The head of a patient table is a steel plate, 20 mm thick and 520 mm wide, that bows when a 200 kg patient is moved far out. Two stiffeners under it, one along each side, are to limit that; 300 are needed a year.

Let x run along the plate from the column's axis, and depth count down from the plate's underside. The plate reaches from x = −190 to 510 mm. The column's legs hold it between x = −110 and 110 mm. Guide rails cross it at x = −130 and 430 mm. With the patient right out, the first is pressed down with 8.3 kN and the second pulled up with 6.3 kN. The stiffeners' middles lie 205 mm from the plate's centreline. A cover leaves 45 mm of depth below the plate.

The trouble is the 320 mm of plate between the legs and the far rail. Bare, it would bow by 0.95 mm under 6.3 kN, and the long tabletop magnifies that tilt. Two ribs cut it to about 0.22 mm.

Each rib is 20 mm thick and laser-cut from S235 plate, which welds well to the steel head. It is 42 mm deep between the legs' edges, at x = ±110 mm, where the bending is greatest; that leaves 3 mm over the cover. At the same place the stress is 2.0 kN m × 47.7 mm / 1.98 × 10⁶ mm⁴, about 48 MPa.

Toward its ends, at x = −160 and 480 mm, the rib tapers to 18 mm, since the moment falls off there. It passes under both rails and stops 30 mm short of the plate's edges. The outline is all straight lines, with no holes and no bends, and one shape serves both sides.

The model, in FreeCAD:

```python
"""Head rib. x is the plate's; z points up, with the plate's underside at z = 800, and y = 0 is the middle of the rib's own thickness."""

import FreeCAD as App
import Part
from FreeCAD import Vector

PLATE_T = 15
BLOCK_SEAT = 5
LEG_HALF = 110
LEG_T = PLATE_T + BLOCK_SEAT
RIB_X = (-160, 480)
RIB_DEPTH = (42, 18)
HEAD_Z = (800, 820)

top, deep, shallow = HEAD_Z[0], *[HEAD_Z[0] - depth for depth in RIB_DEPTH]
points = [(RIB_X[0], top), (RIB_X[0], shallow), (-LEG_HALF, deep), (LEG_HALF, deep), (RIB_X[1], shallow), (RIB_X[1], top)]
shape = Part.Face(Part.makePolygon([Vector(x, -LEG_T / 2, z) for x, z in [*points, points[0]]]))
rib = shape.extrude(Vector(0, LEG_T, 0))

result = rib
Part.show(result)
```
